Vapour from a glass sparger enters our instrument through this heated block, and must stay at 150 °C or more. The datum is the glass neck's axis at the block's underside; x runs back, y left, z up, in mm.

- A neck fitting's 7.9 mm spigot stands through it, z 0 to 13, with a gas hole facing back at z 6.5. The joint must hold 2 bar at 200 °C.
- 1/16 in tubes with 10-32 coned nuts arrive at z 6.5: the valve's from behind at x 56, y 0; dry purge from the left at x 42, y 16.
- Two posts below, threaded M4: x 33 and 51, y 10.
- Heater: 50 W, 6.46 × 50, withdrawn backwards. Cut-out sensor: M3 × 6.
- The case's front sheet crosses at x 14 to 15.5. Its opening ends at y 4.5; stay 2.5 clear.
- Covers leave 17.2 either side at the narrowest.

Hands put up to 0.6 N m on the neck. It meets water, methanol and helium. 500 a year.

Water, methanol and hot vapour all touch the metal, so the block is 316 stainless, milled to 74 × 32 × 13 mm with straight drillings only.

A 1.5 mm gallery runs from the valve's port to the neck, and the dry purge port meets it from the side. The neck fitting is brazed into an 8 mm bore. The gallery is drilled after that, so filler can't block it.

The heater's 6.5 mm bore lies beside the gallery and ends 5.5 mm behind the neck's axis, so the whole gas path is warmed. A set screw from the right holds the heater. The sensor's hole is 1.5 mm from the heater's bore, where it soon feels a runaway. The block weighs about 0.2 kg: 0.2 × 500 × 130 / 50 = 260 s from 20 to 150 °C for the block alone, before losses.

Where the case's front sheet crosses, the left side is cut back to y 2, which gives the 2.5 mm and leaves 1.25 mm of wall beside the gallery.

The two 4.5 mm bolt holes are 18 mm apart, so 0.6 N m puts 600 / 18 = 33 N on each bolt.

CAD program (build123d, mm):

```python
"""Mount block."""

from math import radians, tan
from build123d import *

X, Y, Z = Vector(1, 0, 0), Vector(0, 1, 0), Vector(0, 0, 1)
UP, DOWN = (Align.CENTER, Align.CENTER, Align.MIN), (Align.CENTER, Align.CENTER, Align.MAX)
CUT = Mode.SUBTRACT


def at(x, y, z, way=Z, across=None):
    """A place whose z axis points along way, out of the work."""
    return Plane((x, y, z), x_dir=across or (Y if abs(way.X) == 1 else X), z_dir=way).location


T = 1.5
M4_CLEAR = 4.5
PORT_D = 4.83
PORT_THREAD = 5
PORT_CORE = 4.05
PORT_CONE = 6.3
PILOT_D = 1.65
PORT_FLOOR = 11.5
TAPER = tan(radians(20))
PASSAGE_D, PASSAGE, GALLERY_D = 1.3, 15, 1.5
MOUNT_NOSE, MOUNT_TAIL, MOUNT_W, MOUNT_H, SPIGOT_D = -18, 56, 32, 13, 8
MOUNT_WAIST = (10, 24, 2)  # from, to and left edge where the top cover passes
MOUNT_PORTS = [at(MOUNT_TAIL, 0, MOUNT_H / 2, X), at(42, MOUNT_W / 2, MOUNT_H / 2, Y)]  # to the valve, dry purge
MOUNT_BOLTS = [at(x, 10, MOUNT_H) for x in (33, 51)]
MOUNT_HEATER, MOUNT_SENSOR = at(MOUNT_TAIL, -10, MOUNT_H / 2, X), at(36, -3.8, MOUNT_H)
HEATER_D = 6.5
HEATER_LONG = 50
MOUNT_SET_SCREW = at(MOUNT_TAIL - 4, -MOUNT_W / 2, MOUNT_H / 2, -Y)


def block(xs, ys, zs, mode=Mode.ADD):
    with Locations((min(xs), min(ys), min(zs))):
        Box(*(abs(b - a) for a, b in (xs, ys, zs)), align=Align.MIN, mode=mode)


def about(middle, width):
    return middle - width / 2, middle + width / 2


def rod(d, low, high, mode=Mode.ADD):
    with Locations((0, 0, low)):
        Cylinder(d / 2, high - low, align=UP, mode=mode)


def holes(places, d, depth=T):
    with Locations(*places):
        Cylinder(d / 2, depth, align=DOWN, mode=CUT)


def turned(*profile):
    with BuildPart() as part:
        with BuildSketch(Plane.XZ):
            Polygon(*[(d / 2, z) for d, z in profile], align=None)
        revolve(axis=Axis.Z)
    return part.part


def rounded(xs, ys, zs, radius):
    with BuildPart() as part:
        block(xs, ys, zs)
        fillet(part.edges().filter_by(Axis.Z), radius)
    return part.part


def seat(mouth, bore, z, way):
    """The 40 degree cone in which a ferrule seals."""
    deep = z + way * (mouth - bore) / 2 / TAPER
    return turned((0, z), (mouth, z), (bore, deep), (0, deep))


def ports(places, passage=PASSAGE):
    cone = seat(PORT_CORE, PILOT_D, -PORT_CONE, -1)
    for d, depth in ((PORT_D, PORT_THREAD), (PORT_CORE, PORT_CONE), (PILOT_D, PORT_FLOOR), (PASSAGE_D, passage)):
        holes(places, d, depth)
    with Locations(*places):
        add(cone, mode=CUT)


with BuildPart() as mount:
    block((MOUNT_NOSE, MOUNT_TAIL), about(0, MOUNT_W), (0, MOUNT_H))
    add(rounded(MOUNT_WAIST[:2], (MOUNT_WAIST[2], MOUNT_W), (0, MOUNT_H), 3.5), mode=CUT)
    rod(SPIGOT_D, 0, MOUNT_H, CUT)
    ports(MOUNT_PORTS, PASSAGE + 0.5)
    holes(MOUNT_PORTS[:1], GALLERY_D, MOUNT_TAIL)
    holes(MOUNT_BOLTS, M4_CLEAR, MOUNT_H)
    holes([MOUNT_SENSOR], 3, 7.5)
    holes([MOUNT_HEATER], HEATER_D, HEATER_LONG + 0.5)
    holes([MOUNT_SET_SCREW], 3, 5)

result = mount.part
```
